Side wall for a robot finger's drive module. Datum: the knuckle axis; x outward from the finger's middle, places as (y back, z up). The module's plates end at x = 9.6, and a sensor magnet turns on the axis from x = 13.0 outward.

The wall meets:
- a knuckle bush at (0, 0), 5.5 mm outside and 2 mm long, with a 7 mm flange that bears at x = 10.0; 280 N radially
- a 4 mm guide pin at (9.2, −11.3)
- 2 mm dowels at (27.9, −23) and (25, −7.3)
- M2 threads in the plates at (8, −21.6), (27.9, −20), (16, −7.3) and (27.9, −7.3)
- a 40 x 30 mm circuit board centred at (39, −63), with M2 screws at (22, −64.5) and (56, −64.5); it sheds about 1 W into the wall

A key must reach a drum at y = 19.8, from z −16.5 to −11.3. The hand's frame stands below z = −25, from y = 5 to 17, and the wall must clear it. Sixty a year.

The wall has two jobs, holding a bearing in line and drawing heat from a board, and aluminium does both. It is milled from 7075-T6 from the inner face, where the bush's recess lies, and then faced to 3 mm. That puts its outside at x = 12.6, 0.4 mm short of the magnet.

The bush's flange sits in a 7.2 mm recess, 0.4 mm deep. Less the seat's chamfer, 1.7 mm of its body presses on the wall with 280 / (5.5 × 1.7) = 30 MPa, which is low for this alloy. The guide pin and two dowels fit closely and set the position; the four screws pass through 2.2 mm clearance holes and only clamp.

Below the module the plate goes on as a leg down to z = −70. It ends in a strip 11 mm high along the board's two screws, which are tapped into it, and there the board's heat enters. A 4.5 mm slot opens the way to the drum, so its tendon can be set with the wall in place.

CAD program (build123d, mm):

```python
"""Right cheek."""

import math
from collections import namedtuple
from build123d import *

X, Y, Z = Vector(1, 0, 0), Vector(0, 1, 0), Vector(0, 0, 1)
PITCH = {2: 0.4, 2.5: 0.45, 3: 0.5, 4: 0.7}
CLEAR = {2: 2.2, 2.5: 2.7, 3: 3.2, 4: 4.3, 6: 6.6}
LEAD_IN = 0.3
PRESS = 0.02
GLUE_GAP = 0.03
PIVOT_D = 5.5
PIVOT_FLANGE_D = 7
PIVOT_FLANGE_T = 0.5
PULLEY_W = 2
PULLEY_PLAY = 0.025
WEB = 3.4
LANES = [WEB - PULLEY_W / 2 + k * (PULLEY_W + PULLEY_PLAY) for k in (1, 2, 3)]  # the loops of the three motors, from the digit's middle plane
PIVOT_X = LANES[-1] + PULLEY_W / 2 + PULLEY_PLAY + PIVOT_FLANGE_T  # where a bush's flange bears
GUIDE_AT = (9.2, -11.3)
GUIDE_PIN_D = 4
CROSS_DOWEL_D = 2
PLAY = 0.2
MOTOR_PITCH = 16.2
HUB_Z = 2.8
HUB_W = 3.4
BARREL_W = 2
DRUM_FLANGE_W = 0.5
COIL_PITCH = 0.8
SPRUNG_Z = HUB_Z + HUB_W + COIL_PITCH
SPOOL_Z = SPRUNG_Z + BARREL_W + 2 * DRUM_FLANGE_W
COVER_Z = SPOOL_Z + BARREL_W + HUB_W + 0.3
FACE_Z, MOTOR_Y = -25, [19.8 + k * MOTOR_PITCH for k in range(3)]
CHEEK_X, CHEEK_T, CHEEK_R, KEY_HOLE = 9.6, 3, 7.5, 4.5
CHEEK_OUT = CHEEK_X + CHEEK_T
RIB_Y = MOTOR_Y[0] + MOTOR_PITCH / 2
RIB_H = 6.8
COVER_T = 4
COVER_MIDDLE = FACE_Z + COVER_Z + COVER_T / 2
CHEEK_SCREWS = [(8, FACE_Z + RIB_H / 2), (RIB_Y, FACE_Z + 5), (16, COVER_MIDDLE), (RIB_Y, COVER_MIDDLE)]
CHEEK_DOWELS = [(RIB_Y, FACE_Z + 2), (25, COVER_MIDDLE)]  # with the guide pin they line up plate, cheeks and cover
LIP_Y = (2, 5)
Board = namedtuple("Board", "length width thick holes gauges", defaults=[()])
DRIVE_BOARD = Board(40, 30, 1, [(-17, -1.5), (17, -1.5)])
DRIVE_BOARD_AT = (39, -63)


def outline(plane, corners):
    """A sketch through corners (u, v) or (u, v, radius)."""
    points, runs = [Vector(*c[:2]) for c in corners], []
    for k, corner in enumerate(corners):
        here, radius = points[k], corner[2] if len(corner) > 2 else 0
        back, on = (points[k - 1] - here).normalized(), (points[(k + 1) % len(points)] - here).normalized()
        half = math.radians(back.get_angle(on)) / 2
        reach = radius / math.tan(half)
        runs.append([here + back * reach, here + (back + on).normalized() * (radius / math.sin(half) - radius), here + on * reach] if radius else [here])
    with BuildSketch(plane) as sketch:
        with BuildLine():
            for k, run in enumerate(runs):
                if (run[0] - runs[k - 1][-1]).length > 1e-6:
                    Line(runs[k - 1][-1], run[0])
                if len(run) == 3:
                    ThreePointArc(*run)
        make_face()
    return sketch.sketch


def across(axis, at):
    """The plane square to an axis: it is drawn on in (y, z), (x, z) or (x, y)."""
    return {"x": Plane.YZ.offset(at), "y": Plane.XZ.offset(-at), "z": Plane.XY.offset(at)}[axis]


def prism(axis, start, end, corners, mode=Mode.ADD):
    extrude(outline(across(axis, start), corners), amount=end - start, dir={"x": X, "y": Y, "z": Z}[axis], mode=mode)


def slot(xs, ends, width):
    """Cuts a round-ended slot between two places (y, z)."""
    start, end = (Vector(*p) for p in ends)
    with BuildSketch(across("x", xs[0])) as sketch:
        SlotCenterPoint((start + end) / 2, end, width)
    extrude(sketch.sketch, amount=xs[1] - xs[0], dir=X, mode=Mode.SUBTRACT)


Bore = namedtuple("Bore", "kind d at along depth blind mouth", defaults=(False, 0))


def bore_section(b):
    """Corners (radius, depth) of a hole. Below a blind thread the tap drill goes on for three pitches."""
    r, lead = b.d / 2, (b.mouth - b.d) / 2
    wall = ([(r + lead, 0), (r, lead)] if b.mouth else [(r, 0)]) + [(r, b.depth)]
    if b.blind and b.kind == "tap":
        wall += [(r - PITCH[b.d] / 2, b.depth), (r - PITCH[b.d] / 2, b.depth + 3 * PITCH[b.d])]
    return [(0, 0), *wall, (0, wall[-1][1] + wall[-1][0] * math.tan(math.radians(20)) * b.blind)]


def bores(holes):
    for b in holes:
        mouth = Plane(b.at, z_dir=b.along)
        revolve(outline(Plane(b.at, x_dir=mouth.x_dir, z_dir=-mouth.y_dir), bore_section(b)), Axis(b.at, b.along), mode=Mode.SUBTRACT)


def pivot_seat(at, along, depth, kind="ream"):
    return Bore(kind, PIVOT_D + GLUE_GAP, at, along, depth, mouth=PIVOT_D + 2 * LEAD_IN)


def dowel_hole(d, fit, at, along, depth, blind=False):
    return Bore("ream", d + fit, at, along, depth, blind, d + 2 * LEAD_IN)


def cheek_holes(s):
    x, out = s * CHEEK_X, X * s
    board = [Bore("tap", 2, (x, DRIVE_BOARD_AT[0] + u, DRIVE_BOARD_AT[1] + v), out, CHEEK_T) for u, v in DRIVE_BOARD.holes if s > 0]
    return [Bore("seat", PIVOT_FLANGE_D + PLAY, (x, 0, 0), out, PIVOT_X - CHEEK_X), pivot_seat((s * PIVOT_X, 0, 0), out, CHEEK_OUT - PIVOT_X),
            dowel_hole(GUIDE_PIN_D, PRESS, (x, *GUIDE_AT), out, CHEEK_T), *(dowel_hole(CROSS_DOWEL_D, PRESS, (x, *p), out, CHEEK_T) for p in CHEEK_DOWELS),
            *(Bore("drill", CLEAR[2], (x, *p), out, CHEEK_T) for p in CHEEK_SCREWS), *board]


SET_SCREW_Z = (HUB_Z + HUB_W / 2, SPOOL_Z + BARREL_W + HUB_W / 2)
BARREL_Z = SPRUNG_Z + DRUM_FLANGE_W
s = 1

back, top, foot = RIB_Y + 2.6, FACE_Z + COVER_Z + COVER_T + 0.4, FACE_Z + PLAY
y0, y1, z = DRIVE_BOARD_AT[0] - DRIVE_BOARD.length / 2, DRIVE_BOARD_AT[0] + DRIVE_BOARD.length / 2, DRIVE_BOARD_AT[1] + DRIVE_BOARD.holes[0][1]
leg = [(y0 + 3, foot, 1.6), (y0, z - 5.5, 2), (y1, z - 5.5, 2), (y1, z + 5.5, 2), (back, z + 22, 8)] if s > 0 else [(back, foot, 1)]
with BuildPart() as plate:
    prism("x", *sorted((s * CHEEK_X, s * (CHEEK_X + CHEEK_T))),
          [(-CHEEK_R, CHEEK_R, CHEEK_R), (-CHEEK_R, -2.5, CHEEK_R), (LIP_Y[0], -16, 6), (LIP_Y[0], foot, 1), *leg, (back, top, 2.4), (CHEEK_R, top, 4), (CHEEK_R, CHEEK_R, CHEEK_R)])
    slot((s * CHEEK_X, s * CHEEK_OUT), [(MOTOR_Y[0], FACE_Z + z) for z in (BARREL_Z + 1, SET_SCREW_Z[1])], KEY_HOLE)  # to the first loop's knots and set screws
    bores(cheek_holes(s))

result = plate.part
```
